Each of our syringe pumps has a wet front end and a dry drive with open electronics behind it. I need a screen between the two.

Datum: on the pump's flat bed, below the syringe's axis, at the screen's rear face; x forward to the wet end, z up. The bed reaches from y = -32 to 78, and pumps stand side by side every 112 mm. The syringe barrel, 14 mm across, passes through at z = 62 and is lifted out upward when it's changed. Two M3 screws behind the screen, at y = ±18 and z = 62, must stay within reach of a 2.5 mm hex key from the front.

A cover hangs above, with its lower edge at z = 74; it slides off to the back before a syringe is changed. The bed has M3 threads at x = 17, y = -20 and 66. Ahead, the floor is free to x = 37. People want to see the drive. Five pumps per machine, 25 screens a year.

The screen has to be clear, survive knocks and stand by itself, so it is an L of 3 mm polycarbonate: milled flat, then bent hot once. A laser would char and yellow the edges of polycarbonate this thick. No tool is needed beyond a bending form.

The wall is 110 mm wide, like the bed, which leaves 2 mm to the next pump's screen. It is 73 mm high and so stops 1 mm under the cover. The foot runs 24 mm forward, toward the wet side, and takes two M3 screws through 3.4 mm holes. The bend has an inside radius of 3 mm, one sheet thickness, so the plastic isn't overstretched.

With the cover off, a slot 15 mm wide, open at the top, lets the barrel drop in with 0.5 mm on each side and come out again with the screen in place. Two 5 mm holes at y = ±18 pass the hex key to the screws behind. They are small, and level with the syringe, so little water gets through.

CAD program (CadQuery, mm):

```python
"""Splash plate. Stands across the bed, and parts the wet end from the drive; x = 0 is its rear face."""

import cadquery as cq

BED_Y = (-32, 78)
SYRINGE_Z = 62
KEY_HOLE = 5
CARRIAGE_TOP = 72
BARREL_D = 14
FORK_SCREW_Y = 18
SPLASH_X, SPLASH_H, SPLASH_FOOT, SPLASH_SLOT = 156, 73, 24, BARREL_D + 1
GUARD_T = 3
GUARD_R = 3
CLEAR = {3: 3.4, 4: 4.5, 5: 5.5, 6: 6.6, 8: 9}  # clearance holes

SPLASH_SCREWS = [(SPLASH_X + SPLASH_FOOT - 7, y) for y in (BED_Y[0] + 12, BED_Y[1] - 12)]
FORK_SCREWS = [(side * FORK_SCREW_Y, SYRINGE_Z) for side in (-1, 1)]


def open_slot(width, x):
    """A U about the syringe's axis, open at the top."""
    return (
        cq.Workplane("YZ", origin=(x, 0, CARRIAGE_TOP))
        .slot2D(2 * (CARRIAGE_TOP - SYRINGE_Z) + width, width, 90)
    )


bend = GUARD_R + GUARD_T
plate = (
    cq.Workplane("XZ", origin=(0, BED_Y[1], 0))
    .moveTo(0, SPLASH_H)
    .lineTo(0, bend)
    .tangentArcPoint((bend, 0), relative=False)
    .lineTo(SPLASH_FOOT, 0)
    .lineTo(SPLASH_FOOT, GUARD_T)
    .lineTo(bend, GUARD_T)
    .tangentArcPoint((GUARD_T, bend), relative=False)
    .lineTo(GUARD_T, SPLASH_H)
    .close()
    .extrude(BED_Y[1] - BED_Y[0])
)
plate = plate.cut(open_slot(SPLASH_SLOT, 0).extrude(GUARD_T))
plate = plate.cut(
    cq.Workplane("YZ").pushPoints(FORK_SCREWS).circle(KEY_HOLE / 2).extrude(GUARD_T)
)
plate = plate.cut(
    cq.Workplane("XY")
    .pushPoints([(x - SPLASH_X, y) for x, y in SPLASH_SCREWS])
    .circle(CLEAR[3] / 2)
    .extrude(GUARD_T)
)

result = plate
```
